- Keeps water from a small lamp board on the front end of a camera fork, under a clear cover.
- Datum: the camera's axis; x across, y up, all on the fork's flat end face.
- That face runs from a straight inner edge at x = 13 to an outer arc of 26 mm radius.
- Inside the seal must lie the lamp board, x from 15.5 to 21.5 and y from -7 to 7, and a 1.2 mm lead hole at (14.8, 8).
- Two M1.6 screws at (17.3, ±15) pull the cover down onto the metal. Its rebate is 0.4 mm deep and will follow the seal's outline.
- Water to 10 m, -10 to 50 °C, warmth from the lamp.
- The cover comes off for lamp repairs. 240 pieces a year.

The lead hole decides the width. Its edge is at x = 14.2 and the metal ends at x = 13, so 1.2 mm is all there is, and I keep that width all round.

The opening is 7.8 x 16.4 mm with 1.1 mm corners, enough for board and hole together. Outside, the ring measures 10.2 x 18.8 mm and stays within the fork's arc, clear of both screws.

It is 0.5 mm thick in a 0.4 mm rebate. The cover stops on metal, so the squeeze is 20 percent, however hard the small screws are turned. It does hang on the sheet: at the low end of a common ±0.1 mm, it would be 0.4 mm thick and not squeezed at all. So the sheet must be ordered to ±0.05 mm, which gives 11 to 27 percent. Water pressure only presses the cover down further.

Silicone stays soft in the cold and bears the lamp's warmth, and it seals again after a repair. A flat ring is simply cut from sheet with an etched die, far cheaper than a mould for 240 pieces. Steel rules won't do: they are some 0.7 mm thick, and 1.2 mm apart they leave only 0.5 mm of board between them.

The part in CadQuery (millimetres):

```python
"""Cheek gasket."""

import cadquery as cq

LAMP_X = 18.5
LAMP_ROOM = (7, 14.6, 3.2)
LAMP_ROOM_R = 1.1
GASKET_W = 1.2
GASKET_T = 0.5
LAMP_WAY = (14.8, 8)
LAMP_WAY_D = 1.2


def window(u0, u1, v0, v1, r, thick):
    return (
        cq.Workplane("XY")
        .center((u0 + u1) / 2, (v0 + v1) / 2)
        .rect(u1 - u0, v1 - v0)
        .extrude(thick)
        .edges("|Z")
        .fillet(r)
    )


def cheek_lamp_room(wider=0):
    """Round the lamp board and the hole of its lead"""
    wide, long, _ = LAMP_ROOM
    return window(
        LAMP_WAY[0] - LAMP_WAY_D / 2 - wider,
        LAMP_X + wide / 2 + wider,
        -long / 2 - wider,
        LAMP_WAY[1] + LAMP_ROOM_R + wider,
        LAMP_ROOM_R + wider,
        GASKET_T,
    )


def gasket(room):
    """It lies in a rebate of its cover, which seats on the metal beside it"""
    return room(GASKET_W).cut(room())


result = gasket(cheek_lamp_room)
```
